The back of a delivery robot's head needs a white cover over its electronics, between the screen cowl above and the body shells below. Take the drive axle's middle at floor level as datum. The cover fixes to a metal tab whose rear face is 168 mm back, with two screws at ±42 across and 933 up. It carries a 22 mm emergency stop button facing rearward at 1,003 up and 151 back, which people may strike with 200 N. Two 50 mm speakers, with ears 64 mm apart, face rearward at ±101 across, 958 up and 150 back, and must be heard. A metal deck lies below, with its top at 911. Its side edges run ±196 across as far as 40 back, then narrow toward ±178 at 120 back. The body shells leave 446 mm of width at 850 up. Guests see it from close by. One per robot, 3,000 a year.

This shape is curved, visible and full of fixings, so at 3,000 a year I mould it in white ABS with a 3 mm wall, drawn backward. The stop button, the speaker grilles and the screws all point that way, so the mould needs no slides for them.

A blow on the button acts 70 mm above the two screws: 200 N x 70 mm = 14 N m, too much for two bosses in a thin wall. Two ABS angles inside the side walls, 15 x 15 x 3 mm and 50 mm long, therefore bear on the deck, from 10 mm ahead of the axle to 40 mm behind it. Their front ends lie 178 mm ahead of the tab, where they take about 79 N.

Ledges on the moulding itself would not bear there. To leave the mould they must run back into the curving wall, some 145 mm in all, and their draft lifts the underside by 145 mm x tan 0.6° = 1.5 mm at the front; the rear ends are level with the deck but lie outside its edge. To keep even 1.4 mm of thickness at the front they need 4.4 mm at the rear, more than the 3 mm wall, and would leave sink marks on a side that guests see. So the angles are cemented in after moulding, with a gap-filling acrylic adhesive that takes up the wall's slight curve. A jig in place of the tab and the deck sets their undersides flat at 911, and they reach about 7 mm over the deck's edge. The model shows them in place; the mould is cut without them.

The button sits in a drafted 46 mm pocket with a 22.4 mm hole. Each speaker has 95 holes of 2.5 mm in front of it. Six cored bosses, 8.4 mm outside, take the tab's and the speakers' screws. Below, the neck runs out into a shoulder with a 20 mm blend, and two cheeks close the sides.

The part in build123d (millimetres):

```python
"""Neck cover."""

import math
from functools import cache
from build123d import *

SIDES = (1, -1)  # left, right
RIB_DRAFT = 0.6
WALL = 3
SEAM = 0.6
SCREEN_SLOPE = 25
SCREEN = Plane(Pos(0, -40, 1029) * Rot(SCREEN_SLOPE, 0, 0))
BODY_ROWS = [
    (-266, 50, 266, 50, 223, 3.8),
    (-269, 150, 269, 150, 226, 3.8),
    (-270, 250, 269, 250, 229, 3.8),
    (-259, 410, 267, 410, 229.5, 3.8),
    (-244, 580, 261, 580, 229.5, 3.8),
    (-229, 720, 254, 730, 229.5, 3.8),
    (-220, 810, 245, 880, 227, 3.8),
    (-213, 848, 190, 975, 223, 3.7),
]
CROWN_ROWS = [
    (-70, -215, 181, 218, 3.5, 3.1),
    (-42, -189, 177, 212, 3.4, 3.1),
    (-20, -166, 162, 203, 3.4, 3.2),
    (-5, -141, 139, 192, 3.5, 3.4),
    (0, -117, 117, 180, 3.6, 3.6),
]
NECK_ROWS = [(-250, 780, 226, 820, 209, 5.2), (-215, 905, 137, 1070, 205, 3.4)]
NECK_TAPER = 1.5
NECK_ANGLE = (15, 3, 50)  # leg, thickness, length
NECK_ANGLE_AT, NECK_ANGLE_TURN = (203.7, -10), 2.2  # x and y of its back at the front end; it follows the wall
SHOULDER_ROWS = [(-270, 842, 256, 839, 240, 3.9), (-215, 888, 195, 883, 182, 3.9)]
SHOULDER_Z = 850
SHOULDER_BLEND = 20
SHOULDER_X = 222
SHOULDER_END = 238.4
RECESS_EDGE = [(30, 845), (2, 856), (-64, 946), (-40, 985)]
RECESS_CORNER = 28
CHEEK = Plane((222, 0, SHOULDER_Z), (0, 1, 0), (1, 0, 0.1))
CHEEK_WAY = Vector(-1, 0.9, 0.5)
NECK_TOP = [(-300, -49), (0, -49), (80, -66), (400, -66)]  # the cover's top edge, in the screen's frame; it runs up behind a light band round the cowl's foot
STOP_AT = Vector(0, 151, 1003)
STOP_POCKET_D = 46
STOP_HOLE_D = 22.4  # 22 mm panel hole to IEC 60947-5-1
SPEAKER_AT = Vector(101, 150, 958)
SPEAKER_EARS = 32
GRILLE_PITCH, GRILLE_HOLES = 6.2, (9, 11)
BOSS_D, BOSS_BORE = 8.4, 3.5
WALL_BLEND, ROOT_BLEND = WALL / 2, 0.8  # inside corners: between two walls, and at the root of a rib or boss
SHEET = 2
FLOOR_DECK_Z = 599
BAY_CLEAR = 310
CEILING_Z = FLOOR_DECK_Z + BAY_CLEAR
HIGH = (Align.CENTER, Align.CENTER, Align.MAX)
UP = (0, 0, 1)
AFT = (0, 1, 0)
FORE = (0, -1, 0)


def tan(degrees):
    return math.tan(math.radians(degrees))


def at(point, way=UP):
    """A place whose z axis points the given way; a screw's head lies on that side."""
    across = (0, 1, 0) if abs(Vector(way).normalized().X) > 0.9 else (1, 0, 0)
    return Plane(point, across, way).location


def grid(dx, dy):
    """The corners of a hole pattern, or its two ends if one spacing is 0."""
    return [Pos(x, y) for x in sorted({dx / 2, -dx / 2}) for y in sorted({dy / 2, -dy / 2})]


def figure(points):
    """A polygon; a third number rounds that corner."""
    with BuildSketch() as sketch:
        add(Face(Wire.make_polygon([p[:2] for p in points])))
        for p in points:
            if len(p) > 2:
                fillet(sketch.vertices().sort_by_distance(p[:2])[0], p[2])
    return sketch.face()


def prism(plane, points, start=-300, end=300):
    return Solid.extrude(plane.offset(start) * figure(points), plane.z_dir * (end - start))


def holes(places, d, depth=8):
    """Holes in the part being built, from just over each place to depth under it."""
    with Locations(*[place * Pos(0, 0, 0.5) for place in places]):
        Cylinder(d / 2, depth + 0.5, align=HIGH, mode=Mode.SUBTRACT)


def post(tip, d, length, draft=RIB_DRAFT):
    """A drafted round post that grows from its tip, against the tip's z axis."""
    return tip * Pos(0, 0, -length) * Solid.make_cone(d / 2 + length * tan(draft), d / 2, length)


def meeting(solid, place):
    """The plane that touches the solid where a line from the place, against its z axis, first meets it."""
    ray = Axis(place.position, -place.z_axis.direction)
    hits = [hit for hit in solid.find_intersection_points(ray) if (hit[0] - ray.position).dot(ray.direction) > 0]
    point, normal = min(hits, key=lambda hit: (hit[0] - ray.position).length)
    return Plane(point, z_dir=normal)


def reach(solid, place):
    return (meeting(solid, place).origin - place.position).length


def cored(tips, bore, depth):
    """Drafted blind holes in the moulding being built."""
    add([post(tip * Pos(0, 0, 0.5), bore, depth + 0.5, -RIB_DRAFT) for tip in tips], mode=Mode.SUBTRACT)


def blended(features, radius=ROOT_BLEND, mode=Mode.ADD):
    """Features on the moulding being built, with a fillet where they meet it."""
    add(features, mode=mode)
    fillet(edges(Select.NEW), radius)


def bosses(tips, mid, d=BOSS_D, bore=BOSS_BORE):
    """Cored bosses on the shell being built, from each tip to mid, the middle of its wall."""
    blended([post(tip, d, reach(mid, tip) + d).split(meeting(mid, tip), Keep.BOTTOM) for tip in tips])
    for tip in tips:
        rim = [tip * Rot(0, 0, a) * Pos(bore / 2, 0) for a in range(0, 360, 90)]
        cored([tip], bore, min(reach(mid, p) for p in rim) - 1.2)


RING_STEPS = 20


def half_ring(row, taper=0):
    """Points of a superellipse from its front round the left to its rear, and one more at each end."""
    front, rear, half = Vector(0, *row[0:2]), Vector(0, *row[2:4]), row[4]
    points = []
    for k in range(-1, RING_STEPS + 2):
        s, c = math.sin(math.pi * k / RING_STEPS), math.cos(math.pi * k / RING_STEPS)
        n = row[5] if c > 0 else row[-1]
        q = (abs(s) ** n + abs(c) ** n) ** (-1 / n)
        p = (front + rear) / 2 + (front - rear) * (q * c / 2)
        points.append(p + Vector((half - p.Y * tan(taper)) * q * s, 0, 0))
    return points


def ring_wire(points, guide):
    ends = [(guide[2] - guide[0]) / 2, (guide[-1] - guide[-3]) / 2]
    other = [Vector(-p.X, p.Y, p.Z) for p in reversed(points)]
    steps = list(range(RING_STEPS + 1))
    halves = ((points, ends), (other, ends[::-1]))
    return Wire([Edge.make_spline(p, t, parameters=steps, scale=False) for p, t in halves])


def lofted(rows, inset, taper=0, flat_top=False):
    """The solid through the rings, with its surface moved inward by inset."""
    net, wires = [half_ring(row, taper) for row in rows], []
    for i, ring in enumerate(net):
        square = Vector(1, 0, 0).cross(ring[-2] - ring[1]).normalized()
        points = []
        for k in range(1, RING_STEPS + 2):
            along = (ring[k + 1] - ring[k]).normalized() + (ring[k] - ring[k - 1]).normalized()
            rises = [(net[j + 1][k] - net[j][k]).normalized() for j in (i - 1, i) if 0 <= j < len(net) - 1]
            normal = along.cross(sum(rises, Vector())).normalized()
            if flat_top and i == len(net) - 1:
                normal = square
            elif len(rises) == 1:
                normal = (normal - square * normal.dot(square)) / (1 - normal.dot(square) ** 2)
            points.append(ring[k] - normal * inset)
        wires.append(ring_wire(points, ring))
    return Solid.make_loft(wires)


@cache
def body_rings():
    """The body's and the crown's rings, faired into one even run."""
    rows = [(*row, row[-1]) for row in BODY_ROWS]
    for height, front, rear, *shape in CROWN_ROWS:
        f, r = (SCREEN.from_local_coords((0, v, height)) for v in (front, rear))
        rows.append((f.Y, f.Z, r.Y, r.Z, *shape))
    for _ in range(2):
        mids = [[(u + v) / 2 for u, v in zip(a, b)] for a, b in zip(rows, rows[1:])]
        kept = [[(u + 6 * v + w) / 8 for u, v, w in zip(*three)] for three in zip(rows, rows[1:], rows[2:])]
        rows = [rows[0], *(row for pair in zip(mids, [*kept, rows[-1]]) for row in pair)]
    return rows


@cache
def skin(inset=0):
    return lofted(body_rings(), inset, flat_top=True)


def recess_side(shift=0):
    """The side outline of the recess round the neck."""
    a, b, c, d = [(y + shift, z) for y, z in RECESS_EDGE]
    return [a, (*b, RECESS_CORNER), (*c, RECESS_CORNER), d]


@cache
def neck_column(inset=0):
    return lofted(NECK_ROWS, inset, NECK_TAPER)


def neck_form(inset=0):
    edge = [(y, z - SHOULDER_Z, *r) for y, z, *r in recess_side()]
    face = CHEEK * figure([(70, -25), *edge, (-30, 170), (-130, 170), (-130, -25)])
    start = Pos(Vector(-1.45 * inset, 0, 0) - CHEEK_WAY * 14)
    cheek = Solid.extrude(start * face, CHEEK_WAY * 45)
    pocket = post(at(STOP_AT - Vector(0, inset, 0), FORE), STOP_POCKET_D + 2 * inset, 60, 3)
    pocket = pocket.fillet(WALL_BLEND + inset, pocket.faces().sort_by(Axis.Y)[0].edges())
    with BuildPart() as form:
        add(neck_column(inset))
        add(lofted(SHOULDER_ROWS, inset))
        fillet(form.edges(Select.NEW).sort_by(Axis.Z)[-2:], SHOULDER_BLEND + inset)
        add([cheek, cheek.mirror(Plane.YZ)])
        brow_y, brow_z = RECESS_EDGE[2]
        creases = form.edges(Select.NEW).filter_by_position(Axis.Y, brow_y, 0)
        fillet(creases.filter_by_position(Axis.Z, SHOULDER_Z + SHOULDER_BLEND, brow_z), WALL_BLEND + inset)
        blended(pocket, WALL_BLEND, Mode.SUBTRACT)
    return form.part


TOP_DECK_TOP = CEILING_Z + SHEET
NECK_TAB_Y = 168


def sunk(places, depth):
    return [place * Pos(0, 0, -depth) for place in places]


def within(frames, places):
    return [frame * place for frame in frames for place in places]


NECK_SCREWS = [at((s * 42, NECK_TAB_Y - SHEET, TOP_DECK_TOP + 22), FORE) for s in SIDES]
SPEAKERS = [at((s * SPEAKER_AT.X, SPEAKER_AT.Y, SPEAKER_AT.Z), FORE) for s in SIDES]
SPEAKER_SCREWS = within(SPEAKERS, [Pos(0, 0, SHEET) * p for p in grid(2 * SPEAKER_EARS, 0)])


def over_neck():
    return SCREEN * prism(Plane.YZ, [*NECK_TOP, (400, 100), (-300, 100)], -310, 310)


def neck_region():
    """What the neck cover takes of its form."""
    side = [(300, 842), (-20, 842), (-90, 940), (-70, 1100), (300, 1100)]
    return prism(Plane.YZ, side, -SHOULDER_X, SHOULDER_X) - over_neck()


def neck_angle():
    """The left angle, with its underside on the deck. Its back runs on into the wall, in place of the adhesive."""
    leg, t, length = NECK_ANGLE
    section = [(-leg, 0), (WALL / 2, 0), (WALL / 2, leg), (-t, leg), (-t, t), (-leg, t)]
    return Pos(*NECK_ANGLE_AT, TOP_DECK_TOP) * Rot(0, 0, NECK_ANGLE_TURN) * prism(Plane.XZ, section, -length, 0)


field = sorted(GridLocations(GRILLE_PITCH, GRILLE_PITCH, *GRILLE_HOLES), key=lambda p: p.position.length)
grilles = within(SPEAKERS, field[:-4])  # without their corners
angle = neck_angle()
with BuildPart() as neck:
    add(neck_form())
    add(skin(WALL + SEAM) & neck_region(), mode=Mode.INTERSECT)
    add(neck_form(WALL), mode=Mode.SUBTRACT)
    split(bisect_by=Plane.XZ.offset(-SHOULDER_END))
    holes([at(STOP_AT, AFT)], STOP_HOLE_D)
    bosses(sunk(NECK_SCREWS + SPEAKER_SCREWS, SHEET), neck_column(WALL / 2))
    holes(grilles, 2.5, 60)
    add([angle, angle.mirror(Plane.YZ)])  # cemented in after moulding; the mould is cut without them

result = neck.part
```
